A perforated grille in the nose of a pumping robot needs level guard bars against posts and branches. This is the bar 873 mm above the ground.

- Datum: the centre of the nose's front plane. The nose is flat to x ±365, then sweeps back at 40° on both sides.
- The grille's front face runs parallel to the nose, 34 mm behind it.
- The bar must follow the grille right across and stay behind the nose plane.
- A sloping surround closes the opening at each end. At the bar's lower face the middle of its sheet stands at x ±557.5, measured at the nose plane, and the opening widens upward by 1.76 mm per mm.
- Cooling air passes through the grille and must be blocked as little as possible.
- Needed: 60 a year.

Air and knocks both favour a bar set edge-on: thin in height, deep from front to back. I use 4.76 mm plate, 27 mm deep. Its rear edge lies on the grille for welding, and its front edge stays 7 mm behind the nose plane.

The bar has to turn 40° twice in its own plane. Flat bar bent on edge would buckle at such tight corners, so the cranked outline is laser cut from S235 plate in one piece, about 1.10 m across. Nothing has to be folded.

The surround leans inward toward the bottom, so the bar's lower corner would touch first. Each end therefore stops 2.2 mm short of the middle of the surround's sheet at that corner, which leaves about 0.2 mm to its face.

The part in FreeCAD (millimetres):

```python
"""Third rib."""

import math

import FreeCAD as App
import Part
from FreeCAD import Vector

SKIN = 1.9
RIB = 4.76
SEAM_GAP = 0.01
NOSE_Y, NOSE_X, SWEEP = -1110, 365, 40  # the front face, its half width, and the angle at which the corners sweep back
GRILLE_BOTTOM = 776
GRILLE_X, GRILLE_KNEE, GRILLE_FOOT_X, GRILLE_DEPTH = 611, 901, 391, 35
RIB_Z, RIB_WIDTH = (939, 906, 873, 839, 806), 27


def tan(degrees):
    return math.tan(math.radians(degrees))


def between(v, a, b):
    """The value at v on the straight line through the pairs a and b."""
    return a[1] + (v - a[0]) * (b[1] - a[1]) / (b[0] - a[0])


def flip(points):
    return [(-x, y, z) for x, y, z in points]


def both(points):
    """A facet that spans the middle, from its left half."""
    return flip(points[:1]) + list(points) + flip(points[:0:-1])


def corner(x, z, depth=0):
    """A point on the swept corner of the nose, or so deep behind it."""
    return (x - depth * math.sin(math.radians(SWEEP)), NOSE_Y + (x - NOSE_X) * tan(SWEEP) + depth * math.cos(math.radians(SWEEP)), z)


def mitre(z, depth):
    return (NOSE_X - depth * tan(SWEEP / 2), NOSE_Y + depth, z)


REVEAL = GRILLE_DEPTH - SKIN / 2 - SEAM_GAP


def plate(outline, thickness):
    """A flat plate on z = 0."""
    points = [Vector(x, y, 0) for x, y in outline]
    blank = Part.Face(Part.makePolygon(points + points[:1]))
    return blank.extrude(Vector(0, 0, thickness))


def grille_edge(z):
    """How far out the grille's opening reaches at a height."""
    return min(GRILLE_X, between(z, (GRILLE_BOTTOM, GRILLE_FOOT_X), (GRILLE_KNEE, GRILLE_X)))


z = RIB_Z[2]

end = grille_edge(z - RIB / 2) - (0.9 if z > GRILLE_KNEE else 2.2)
half = [mitre(z, REVEAL - RIB_WIDTH), corner(end, z, REVEAL - RIB_WIDTH), corner(end, z, REVEAL), mitre(z, REVEAL)]

result = plate([(x, y - NOSE_Y) for x, y, _ in both(half)], RIB)
Part.show(result)
```
